Someone will stand on the tugger's rear deck, and this part holds up the front end of the steel tread under each flank. Heights are from the floor, widths from the vehicle's middle.

It stands on a steel shelf at height 314, which runs from 238 to 336 out. The tread plate's underside is at 430.5 and spans 150 to 298 out. A 6 mm upright rib under the tread, 226 to 232 out, meets the part's rear face above height 405. The battery reaches 232 out and 398 high, and part of it lies directly below. A bundle of cables runs past from 281 outward, between heights 340 and 363.

Take 1,000 N straight down anywhere along the top. It's indoors and dry. We need 400 a year, two per vehicle.

The battery and the cables leave a slot between 232 and 281 out, so the load comes down through a narrow stem and spreads above it. A flat 6 mm profile in S235 does this. It is laser-cut and then welded to rib and tread.

The stem is 30 mm wide, from 240 to 270. That leaves 8 mm to the battery's side and 11 mm to the cables. Above it the head widens to 155 and 293, nearly the tread's full width, and passes over the battery with at least 7 mm to spare.

The worst load is a heel at the inner end. The head is 25.5 mm deep where it meets the stem: 1,000 × 85 / (6 × 25.5² / 6) = 131 MPa, against a yield of 235. The inner corners are rounded, 5 mm at the battery side and 10 mm outside.

The part in build123d (millimetres):

```python
"""Tread leg. It carries the front end of a tread plate down to the rear shelf, beside the battery."""

import math
from build123d import *

wall = 3
bond = 0.15
deck_rows = ((362, 163, 345, 20, 4, 0), (384, 158, 341, 20, 4, 0), (396, 154, 337, 20, 4, 0), (401, 144, 327, 20, 4, 0), (403, 122, 305, 20, 4, 0))
deck_z, deck_slope = 393, 4  # seam under the deck, at x = 0
base_z = 48
plate_t = 20
shelf_t = 8
floor_z, bridge_z = base_z + plate_t, 306  # top of the base plate, underside of the bridge
rear_shelf_top = bridge_z + shelf_t
web_y = 240
battery_size = (280, 464, 330)
strap_t = 4
strap_pad = 3
tread_x = (-385, 55)
tread_y = (150, 298)
tread_t = 4
rib_t = 6


def tan(degrees):
    return math.tan(math.radians(degrees))


def contour(corners, inset=0):
    """A face with these corners, rounded where a radius is given."""
    with BuildSketch(mode=Mode.PRIVATE) as sketch:
        Polygon(*[c[:2] for c in corners], align=None)
        for c in corners:
            if len(c) > 2:
                fillet(sketch.vertices().sort_by_distance((c[0], c[1], 0))[0], c[2])
        if inset:
            offset(amount=-inset, kind=Kind.INTERSECTION)
    return sketch.face()


deck_plane = Plane((0, 0, deck_z), (1, 0, -tan(deck_slope)), (tan(deck_slope), 0, 1))
deck_top = deck_plane.to_local_coords(Vector(deck_rows[-1][1], 0, deck_rows[-1][0])).Z


def plate(outline, thickness, holes=(), windows=()):
    """A flat piece on z = 0. holes: (diameter, places); windows: faces."""
    with BuildPart() as piece:
        with BuildSketch():
            add(outline)
            for window in windows:
                add(window, mode=Mode.SUBTRACT)
            for d, places in holes:
                with Locations(*places):
                    Circle(d / 2, mode=Mode.SUBTRACT)
        extrude(amount=thickness)
    return piece.part


strap_top = floor_z + battery_size[2] + strap_pad + strap_t
tread_plane = deck_plane.offset(deck_top - wall - bond - tread_t)  # underside of the tread plates


def on_tread(x, y=0):
    return Vector(x, y, tread_plane.origin.Z - (x - tread_plane.origin.X) * tan(deck_slope))


tread_leg_x = tread_x[0] + 5

top, inner, outer = on_tread(tread_leg_x + rib_t).Z, tread_y[0] + 5, tread_y[1] - 5

result = plate(contour([(inner, top), (inner, strap_top + 6, 5), (web_y, strap_top, 5), (web_y, rear_shelf_top), (web_y + 30, rear_shelf_top),
                      (web_y + 30, strap_top - 20, 10), (outer, strap_top + 6, 5), (outer, top)]), rib_t)
```
